Two profile rails are screwed along an aluminium beam 3,375 long, each with 56 M5 screws at a pitch of 60. The screws need threads inside the beam's slots.

Slot, measured inward from the beam's face: an opening 8.2 wide through a lip 4.3 thick; then 20 wide down to 7.5; then tapering evenly to 10.6 wide at 12.2, the floor. The slots are open at the beam's ends. The screws are 20 long, and their heads seat 9 above the beam's face.

The worst pull on one screw from the carriage is 0.9 kN. Coolant mist gets into the slots. Give us something that goes in quickly: 200 beams a year, two rails each.

Single slot nuts would mean 112 loose pieces a beam, each to be lined up under its hole. A tapped bar lines up fourteen at once, so four bars serve a rail, eight a beam and 1,600 a year.

The section comes from the slot. Under the lip, a bar 6 thick reaches a depth of 10.3, where the taper leaves 14.4. Standard flat bar 14 x 6 slides in with 0.2 a side and cannot turn. The screw passes right through the 6 mm of thread and stops 1.2 short of the floor. At 0.9 kN the thread is lightly loaded.

Each bar is 820 long with 14 threads at 60. Bars follow one another at 840, which leaves 20 between their ends. It is bright S235, sawn, tapped in a jig and zinc-plated.

CAD program (OpenSCAD, mm):

```openscad
// Long nut bar.

$fn = 96;

NUT_W = 14;
NUT_T = 6;
RAIL_PITCH = 60;
LONG_BAR_HOLES = 14;
HOLE_D = 5;
eps = 0.01;

function row(middle, pitch, count) =
    [for (k = [0 : count - 1]) middle + (k - (count - 1) / 2) * pitch];

module long_nut_bar(holes, pitch) {
    length = holes * pitch - 20;

    difference() {
        translate([-length / 2, -NUT_W / 2, -NUT_T])
            cube([length, NUT_W, NUT_T]);

        for (x = row(0, pitch, holes))
            translate([x, 0, -NUT_T - eps])
                cylinder(d = HOLE_D, h = NUT_T + 2 * eps);
    }
}

long_nut_bar(LONG_BAR_HOLES, RAIL_PITCH);
```
